Please design the hinge pin for a swinging lens frame. The frame's fork straddles a fixed plastic post, and all three have 2 mm holes.

Along the axis, from the post's mid-plane, the post runs from -3.1 to +3.1 mm. One ear of the fork runs from -6.75 to -3.15 mm, the other from +3.5 to +6.75 mm. A coil spring, 2.2 mm inside, surrounds the pin from 0 to +3.5 mm, so the post bears on the pin only on its negative side.

The frame swings through 180 degrees. At its end stop a finger's push puts about 163 N across the pin. The pin must not creep out, nor stand proud of the fork. A compass needle hangs 23.5 mm away and must not be disturbed. The pin goes in from the positive end. Each product takes two, so 400,000 a year.

The compass rules out ordinary steel, so the pin is brass C260, cold-headed from hard-drawn wire.

It is 13 mm long in a fork 13.5 mm wide, so both ends stay below the surface. A knurl on the first 2.7 mm grips the positive ear and ends before the spring. Its crests are 2.2 mm across, 0.2 mm over the hole, at a pitch of 0.4 mm; the program draws it smooth, at its mean size of 2.01 mm. Beyond it the shank is 1.9 mm, free in the post and the far ear. A short point, 1.4 mm across at its tip, finds the holes during pressing.

The load sits near one ear, which helps the bending. The ears push back at about the middle of their grip, 4.6 mm from the mid-plane on the negative side and 5.15 mm on the positive, with 112 N and 51 N. With 163 N spread over the post's 3.1 mm, the moment is about 290 N mm. A 1.9 mm shank has a section modulus of 0.67 mm³, so it sees about 430 MPa. Hard-drawn wire, with a tensile strength of about 750 MPa, bears that; annealed wire would bend. That is why the wire must be hard-drawn and not annealed.

CAD program (CadQuery, mm):

```python
"""Objective pin. Its knurled foot is at z = 0, which sits 6.5 mm to the positive side of the post's mid-plane; +z runs toward the negative side."""

import cadquery as cq

HOLE_D, PIN_PLAY = 2, 0.1
PIN_PRESS = 0.01
OBJ_PIN_L = 13
KNURL_L, POINT_L, POINT_R = 2.7, 0.4, 0.7

# The foot's knurl is drawn as a smooth cylinder at its mean size; its crests are 2.2 across. Beyond it the pin is free in its holes.
grip, shank = (HOLE_D + PIN_PRESS) / 2, (HOLE_D - PIN_PLAY) / 2

result = (
    cq.Workplane("XZ")
    .polyline([
        (0, 0),
        (grip, 0),
        (grip, KNURL_L),
        (shank, KNURL_L + 0.2),
        (shank, OBJ_PIN_L - POINT_L),
        (POINT_R, OBJ_PIN_L),
        (0, OBJ_PIN_L),
    ])
    .close()
    .revolve(360, (0, 0, 0), (0, 1, 0))
)
```
